A video transmitter inside a small quadcopter makes 2 W in a closed pocket. This piece carries the heat out through the belly. Origin at the middle of the transmitter's lower face; z up.
- Hot face: 22 × 22 mm, reached through a soft pad that is 0.7 mm thick when fitted.
- The belly's wall lies from z −1.6 to −2.8, and can be opened and recessed as needed.
- Room: x ±21; y −16 to 15.5, between a card window and two screws; down to z −3.8, to stay clear of the ground.
- Air outside up to 40 °C, moving in flight; grit and damp grass on landing.
- It bears its own weight and the push of the pad, which is 1 mm thick until it is squeezed.
- Yearly need: 30,000.

With 2 W to shed and barely 3 mm of height, surface has to come from fins. A finned aluminium extrusion gives them along its whole length. It is sawn to 29.6 mm, deburred, and anodised against damp grass.

The base is 38 mm wide and 0.9 thick, and spreads the heat from the 22 mm face. Fourteen fins, 1 mm thick and 1.8 high at 2.5 mm pitch, reach through the belly wall and end 0.6 mm below it. They offer about 2,480 mm² to the air, where a flat plate in the same opening would offer about 1,000.

At an assumed 25 W/m²K in flight, the rise is 2 / (25 × 0.00248) = 32 K. That puts the spreader near 72 °C on the hottest day, still to be tested; on the ground, in still air, it runs hotter.

How much hotter is a hazard that this piece does not cure. At an assumed 10 W/m²K, 2 W lifts it 2 / (10 × 0.00248) = 81 K, to about 120 °C: enough to soften the plastic belly and burn a hand that reaches for the card, as fingers bear bare metal for a few seconds only up to about 60 °C. To stay under that at 2 W it would need 2 / (10 × 20) = 0.01 m², four times its surface, and there is no room for so much. So the electronics designer is asked to have the transmitter cut its power on the ground, to 0.4 W or less, whenever the metal nears 60 °C. At 0.4 W the rise is 0.4 / (10 × 0.00248) = 16 K, to 56 °C on the hottest day, still to be tested; the live picture may pause until take-off. The belly's designer is asked for a hot-surface mark, 7 mm high, beside the card window, because the fins land at 72 °C and take minutes to cool.

The base stands out 2.25 mm beyond the outer fins at each side, and these two margins seat it on the belly wall. Should the squeezed pad push with as much as 0.1 MPa, 48 N in all, the base would bend between them at about 70 MPa, under half the yield strength of 6063-T6.

The model, in build123d:

```python
"""Heat spreader. Origin at the middle of the base's lower face, 1.6 below the transmitter's lower face; z up."""

from build123d import *

ARC = "arc"  # marks a point that lies on an arc between its two neighbours
SPREADER = (38, 29.6, 0.9)
FINS = 14
FIN = (1, 1.8)
FIN_PITCH = 2.5


def outline(points):
    """A sketch through the points, with straight lines and three-point arcs."""
    ring, edges = [*points, points[0]], []
    for k in range(len(points)):
        if ring[k + 1][-1] == ARC:
            edges.append(Edge.make_three_point_arc(ring[k][:2], ring[k + 1][:2], ring[k + 2][:2]))
        elif ring[k][-1] != ARC:
            edges.append(Edge.make_line(ring[k], ring[k + 1]))
    face = Face(Wire(edges))
    return face if face.normal_at().Z > 0 else -face


def pad(sketch, start, end, taper=0, plane=Plane.XY, true_at=None):
    """The sketch extruded from start to end, narrowing that way by the draft angle taper; it has its true size at start, or at true_at."""
    with BuildPart() as part:
        with BuildSketch(plane.offset(start)):
            add(outline(sketch) if isinstance(sketch, list) else sketch)
        extrude(amount=end - start)
        if taper:
            neutral = Plane(plane.offset(start if true_at is None else true_at).origin, z_dir=plane.z_dir * (end - start))
            draft([f for f in part.faces() if abs(f.normal_at().dot(plane.z_dir)) < 0.5], neutral, taper)
    return part.part


def spreader_section():
    """Across the extruded heat spreader (x, z): its base, and the fins that hang out of the belly."""
    (wide, _, base), (thick, high) = SPREADER, FIN
    middles = [FIN_PITCH * (k - (FINS - 1) / 2) for k in range(FINS)]
    fins = [point for x in middles for point in ((x - thick / 2, 0), (x - thick / 2, -high), (x + thick / 2, -high), (x + thick / 2, 0))]
    return [(-wide / 2, base), (-wide / 2, 0), *fins, (wide / 2, 0), (wide / 2, base)]


points = spreader_section()
y0 = -SPREADER[1] / 2
y1 = SPREADER[1] / 2
taper = 0

result = pad(points, -y0, -y1, taper, Plane.XZ)
```
